- Carries the right half of a leaning 24-inch touchscreen on a frame pillar.
- Datum: a 5 mm pin that stands 4.3 mm out of the pillar's inner side face, on the face's middle line.
- Pillar: 40 mm square; the slot in that face takes M6 nuts above and below the pin.
- Display: the middle of its back is 138.5 mm ahead of the pin, 54.6 mm above it and 80 mm inward from the pillar's face. It leans 20°, top to the rear. VESA 100 pattern, M4; this side's two threads lie 30 mm inward from the pillar's face.
- The display is hung from ahead, with its brackets already on it.
- Load: 36 N of weight, and up to 73 N from a press near the screen's edge.
- 60 a year, indoors.

Pillar face and display back stand square to each other in plan, so one bend joins them: a flange on the display and a web along the pillar. Laser-cut 3.04 mm aluminium suits 60 a year, and the 20° lean is simply cut into the web's outline.

The strip is 150 mm wide, enough for both VESA screws and for two M6 screws 105 mm apart on the pillar. A press bends the flange between screws and web: 73 N x 27 mm over a 150 x 3.04 mm section is 8.5 MPa.

The pin's slot is 5.2 mm wide and open to the rear. The fitter pushes the display back until it rests on the pin; a helper keeps it from tipping forward until the screws are in. The rear edge is vertical and ends 2 mm short of the pillar's back. A 70 mm hole opens the web between display and pillar.

The model, in build123d:

```python
"""Right display bracket."""

import math
from build123d import *

def sin(degrees):
    return math.sin(math.radians(degrees))


def cos(degrees):
    return math.cos(math.radians(degrees))


THICK, PLATE, SHEET, THIN = 6.35, 4.76, 3.04, 1.9
BEND_R = {THICK: 9, PLATE: 5, SHEET: 3.2, THIN: 2}
CLEAR = {2.5: 2.9, 3: 3.4, 4: 4.5, 5: 5.5, 6: 6.6, 8: 9, 12: 13}
SIDES = (-1, 1)  # left, right
LEAN = 20
FACE_X = -148
FACE_Z = 999
DISPLAY = (328, 562, 42)
VESA = 100  # VESA MIS-D
PILLAR = 40
PILLAR_X = 30
PILLAR_Y = 100
DISPLAY_BRACKET_W, DISPLAY_BRACKET_ZS, DISPLAY_PIN_Z = 150, (880, 985), 930
DATUM_SLOT = (8, 5.2)


def facing(at, way, x=None):
    """A place at a point, its z axis along way."""
    return Plane(at, x_dir=x, z_dir=way).location


def grid(dx, dy, z=0):
    return [Pos(x, y, z) for x in sorted({-dx / 2, dx / 2}) for y in sorted({-dy / 2, dy / 2})]


DOWN = (Align.CENTER, Align.CENTER, Align.MAX)
FACE = Plane((FACE_X, 0, FACE_Z), x_dir=(0, -1, 0), z_dir=(-cos(LEAN), 0, sin(LEAN)))
SCREEN = FACE.location
DISPLAY_BACK = SCREEN * Pos(0, 0, -DISPLAY[2])
DISPLAY_SLOTS = [facing((PILLAR_X, s * (PILLAR_Y - PILLAR / 2 - SHEET), z), (0, -s, 0), (0, 0, 1)) for s in SIDES for z in DISPLAY_BRACKET_ZS]


def holes(places, d, depth=None):
    """Holes from each place down its z axis; without a depth, through the piece."""
    with Locations(*places):
        if depth:
            Cylinder(d / 2, depth, align=DOWN, mode=Mode.SUBTRACT)
        else:
            Hole(d / 2)


def bent(plane, points, t, width):
    """A strip of sheet, bent along the middle line through points, and width wide about the plane."""
    with BuildSketch(plane) as strip:
        with BuildLine():
            FilletPolyline(*points, radius=BEND_R[t] + t / 2)
        trace(line_width=t)
    extrude(strip.sketch, width / 2, both=True)


def display_bracket(side):
    """From a pillar's inner face to the display's back, in the frame of that back."""
    web = -side * (PILLAR_Y - PILLAR / 2 - SHEET / 2)
    local = DISPLAY_BACK.inverse()
    with BuildPart() as bracket:
        bent(Plane.XZ, [(web, -230), (web, -SHEET / 2), (-side * (VESA / 2 - 12), -SHEET / 2)], SHEET, DISPLAY_BRACKET_W)
        split(bisect_by=Plane(local * facing((PILLAR_X + PILLAR / 2 - 2, 0, 0), (-1, 0, 0))))
        holes(grid(VESA, VESA), CLEAR[4], SHEET)
        holes([local * slot for slot in DISPLAY_SLOTS if slot.position.Y * side > 0], CLEAR[6], SHEET)
        holes([facing((web - SHEET, 0, -70), (-1, 0, 0))], 70, 2 * SHEET)
        with BuildSketch(Plane(local * facing((PILLAR_X + PILLAR / 2, side * (PILLAR_Y - PILLAR / 2 - SHEET / 2), DISPLAY_PIN_Z), (0, 1, 0), (1, 0, 0)))):
            SlotCenterToCenter(PILLAR, DATUM_SLOT[1])
        extrude(amount=SHEET, both=True, mode=Mode.SUBTRACT)
    return bracket.part


with BuildPart() as bracket:
    add(mirror(display_bracket(-1), Plane.YZ, mode=Mode.PRIVATE))

result = bracket.part
```
